- Guides two drone batteries, carries their connectors, and walls off the electronics ahead.
- Datum: x = 0 mid-plane; y = 0 wall's battery face, forward positive; z = 0 deck.
- Roof at z = 98; 1.3 mm foam joints at the wall. 2.9 mm thread-forming screws: deck (0, -143), (0, -65), (±22, 5); roof (0, -107), (0, -35), (±22, 5).
- Packs: 1.35 kg, x 4.5 to 72 each side, y -165 to 0, centred on z = 49. Slot half-height 7 to x = 6.7, then 9.8 to x = 10.3.
- Connectors: 26 × 12, one corner cut by 3 (right: upper outer; left: lower outer), x = ±33, z = 49, flange at y = 6, 2.2 mm screws at z = 38 and 60.
- Latch: axis x = 0, z = 49, seat y = -165.3, M3 through a 5.94 mm pivot bush that stands on the seat; key slot 4.1 wide, 13.8 across, 3.8 deep, the last 0.8 with 30° flanks.
- Nose outline: half-width 63 at z = 0 and 98, 72 from z = 10 to 88.
- Computer: 2.2 mm screws at y = 8, z = 36 and 88.
- 34 N per pack, any direction.
- 100 a year.

Wall, rails, connector seats and latch key must stay in line, so I make them one piece. At 100 a year that means sintered PA12, built upright.

An 8 mm spine stands in the 9 mm between the packs and carries a T-rail on each side. The rails clear the slots by 0.3 mm, and their last 8 mm taper by 1 mm a face so that a pack finds its way on. The load is only 34 N, so I take weight out: six windows in the spine, a 13 × 9 mm core through the rails, and shallow pockets in the 3 mm wall. The core stops 15 mm short of the rear, which leaves solid nylon for the latch's M3 insert.

A ridged key at the rear end gives the latch its stops and its clicks. The wall is cut back 1.3 mm at deck and roof for the foam, and the connector seats are thickened by 3 mm for their screws.

The part in FreeCAD (millimetres):

```python
"""Battery bay. The spine with its rails, and the bulkhead that carries the battery sockets.

In the aircraft's coordinates: the bulkhead's battery face is y = 45, and the deck is z = 286.
"""

import math
import FreeCAD as App
import Part
from FreeCAD import Vector

GAP = 0.3  # between sintered pieces
INSERT_M3 = (4, 5)
PILOT = 2.3
SMALL_PILOT = 1.75
PIVOT_D = 6
DECK_Z = 286
ROOF_Z = 384
GASKET_GAP = 1.3
BAY_SCREWS = [(0, -98), (0, -20), (22, 50), (-22, 50)]
ROOF_SCREWS = [(0, -62), (0, 10), *BAY_SCREWS[2:], (22, 121), (-22, 121)]
COMPUTER_Z = 348
COMPUTER_EARS = 26
BULKHEAD_Y, BULKHEAD_T, SPINE_T = 45, 3, 8
BULKHEAD_POCKET, BULKHEAD_POCKET_Z = (50, 19, 1.2), 26.5  # wide, high, deep; from the rails
PACK_X = (4.5, 72)
PACK_REAR = -120
PACK_Z = 335
RAIL = [(SPINE_T / 2, 6.7), (7, 6.7), (7, 9.5), (10, 9.5)]  # a T on each side of the spine
RAIL_END = [(SPINE_T / 2, 5.7), (8, 5.7), (8, 8.5), (9, 8.5)]
RAIL_TAPER = 8
SOCKET_X, SOCKET, SOCKET_EARS, SOCKET_KEY, SOCKET_PAD = 33, (26, 12), 11, 3, 3  # blade connector with one corner cut
SOCKET_FLANGE = (SOCKET[0] + 1.6, 2 * SOCKET_EARS + 7, 2)
LATCH_KEY = (12.6, 4, 3.8)
DETENT = 0.8
DETENT_RAMP = 30
NOSE_Y = BULKHEAD_Y + BULKHEAD_T
NOSE_ROWS = [(DECK_Z, [(63, NOSE_Y), (64, 93), (45, 125), (30, 133)]), (DECK_Z + 10, [(72, NOSE_Y), (66, 96), (46, 127), (30, 136)]),
             (ROOF_Z - 10, [(72, NOSE_Y), (62, 104), (46, 128), (30, 136)]), (ROOF_Z, [(63, NOSE_Y), (55, 104), (43, 126), (29, 136)])]


def outline(points, on):
    """A closed wire through points on a plane."""
    corners = [on.multVec(Vector(u, v, 0)) for u, v in points]
    return Part.makePolygon(corners + corners[:1])


def prism(points, on, depth):
    return Part.Face(outline(points, on)).extrude(on.Rotation.multVec(Vector(0, 0, depth)))


def discs(d, on, at, depth):
    direction = on.Rotation.multVec(Vector(0, 0, depth))
    return [Part.makeCylinder(d / 2, abs(depth), on.multVec(Vector(u, v, 0)), direction) for u, v in at]


def plates(w, h, on, at, depth, radius=0):
    solids = []
    for u, v in at:
        plate = Part.makeBox(w, h, abs(depth), Vector(u - w / 2, v - h / 2, min(depth, 0)))
        if radius:
            plate = plate.makeFillet(radius, [e for e in plate.Edges if e.BoundBox.ZLength > abs(depth) / 2])
        solids.append(plate.transformed(on.toMatrix()))
    return solids


def both_sides(right):
    return [*right, *[(-x, y) for x, y in reversed(right)]]


def level(z):
    """A plane square to z, on which a sketch reads (x, y)."""
    return App.Placement(Vector(0, 0, z), App.Rotation())


def across(x):
    """A plane square to x, on which a sketch reads (y, z)."""
    return App.Placement(Vector(x, 0, 0), App.Rotation(Vector(1, 1, 1), 120))


def station(y):
    """A plane square to y, on which a sketch reads (x, z); it faces aft."""
    return App.Placement(Vector(0, y, 0), App.Rotation(Vector(1, 0, 0), 90))


def ears(half, y=0):
    return [(half, y), (-half, y)]


LATCH_Y = PACK_REAR - GAP
LATCH = App.Placement(Vector(0, LATCH_Y, PACK_Z), App.Rotation(Vector(1, 0, 0), 90))
SOCKET_SEAT, COMPUTER_SEAT = NOSE_Y + SOCKET_PAD, NOSE_Y + 5


def keyed(centre, side=1, beyond=0):
    """The outline of a battery connector; on the left side it lies turned over, like its pack."""
    x, z = SOCKET[0] / 2 + beyond, SOCKET[1] / 2 + beyond
    key = SOCKET_KEY + beyond * (2 - math.sqrt(2))
    points = [(x, z - key), (x - key, z), (-x, z), (-x, -z), (x, -z)]
    return [(centre[0] + side * u, centre[1] + side * v) for u, v in points]


def latch_key():
    """The section of the ridged key, square to the latch's bar."""
    half, top = LATCH_KEY[1] / 2, LATCH_KEY[2]
    return both_sides([(half, 0), (half, top - DETENT), (half - DETENT / math.tan(math.radians(DETENT_RAMP)), top)])


length, height = BULKHEAD_Y - LATCH_Y, ROOF_Z - DECK_Z
rail, rail_end = (both_sides([(x, PACK_Z - z) for x, z in upper] + [(x, PACK_Z + z) for x, z in reversed(upper)]) for upper in (RAIL, RAIL_END))
windows = [(y, PACK_Z + z) for y in (-92, -40, 12) for z in (-24, 24)]
sockets = [(x, PACK_Z + z) for x in (SOCKET_X, -SOCKET_X) for z in (SOCKET_EARS, -SOCKET_EARS)]
computer = [(0, COMPUTER_Z + z) for z in (COMPUTER_EARS, -COMPUTER_EARS)]

bay = prism(both_sides([(plan[0][0], z) for z, plan in NOSE_ROWS]), station(BULKHEAD_Y), -BULKHEAD_T)
bay = bay.fuse(plates(SPINE_T, length - 3, level(DECK_Z), [(0, BULKHEAD_Y - (length - 3) / 2)], height)).removeSplitter()
bay = bay.cut(plates(44, 25, across(-SPINE_T), windows, 2 * SPINE_T, 5))
for side in (1, -1):
    bay = bay.cut(plates(44, 33, across(side * SPINE_T / 2), [(y, z + math.copysign(4, z - PACK_Z)) for y, z in windows], -side * 2.5, 5))
bay = bay.fuse(prism(rail, station(BULKHEAD_Y), length - RAIL_TAPER)).removeSplitter()
taper = Part.makeLoft([outline(rail, station(LATCH_Y + RAIL_TAPER)), outline(rail_end, station(LATCH_Y))], True, True)
bay = bay.fuse(taper).removeSplitter()
bay = bay.cut(plates(13, 9, station(NOSE_Y), [(0, PACK_Z)], length - 12, 3))
for z, rise, screws in ((DECK_Z, 1, BAY_SCREWS), (ROOF_Z, -1, ROOF_SCREWS)):
    bosses = plates(SPINE_T, 9, level(z), screws[:2], 12.5 * rise) + plates(9, 9, level(z), screws[2:4], 12 * rise, 2)
    bay = bay.fuse(bosses).removeSplitter()
    bay = bay.cut(plates(2 * PACK_X[1], BULKHEAD_T, level(z), [(0, BULKHEAD_Y + BULKHEAD_T / 2)], GASKET_GAP * rise))

# The nose's side of the bulkhead is thinned between its rim, its middle and the sockets
pockets = [p for z in (-1, 1) for p in ears(SOCKET_X + 1, PACK_Z + z * BULKHEAD_POCKET_Z)]
bay = bay.cut(plates(*BULKHEAD_POCKET[:2], station(NOSE_Y), pockets, BULKHEAD_POCKET[2], 4))
seats = discs(6, station(NOSE_Y), computer, NOSE_Y - COMPUTER_SEAT)
seats += plates(SOCKET[0] + 4, SOCKET_FLANGE[1], station(NOSE_Y), ears(SOCKET_X, PACK_Z), -SOCKET_PAD, 3)
key = prism(latch_key(), LATCH * across(-LATCH_KEY[0] / 2), LATCH_KEY[0])
bay = bay.fuse(seats + [key]).removeSplitter()
bay = bay.cut(discs(PIVOT_D + 0.4, LATCH, [(0, 0)], LATCH_KEY[2]))
for side in (1, -1):
    bay = bay.cut(prism(keyed((side * SOCKET_X, PACK_Z), side, GAP / 2), station(SOCKET_SEAT), SOCKET_SEAT - BULKHEAD_Y))
holes = discs(SMALL_PILOT, station(SOCKET_SEAT), sockets, 5)
holes += discs(SMALL_PILOT, station(COMPUTER_SEAT), computer, 7.5)
holes += discs(INSERT_M3[0], station(LATCH_Y), [(0, PACK_Z)], -INSERT_M3[1] - 2)
holes += discs(PILOT, level(DECK_Z), BAY_SCREWS, 9)
holes += discs(PILOT, level(ROOF_Z), ROOF_SCREWS[:4], -9)
bay = bay.cut(holes)

result = bay.removeSplitter()
Part.show(result)
```
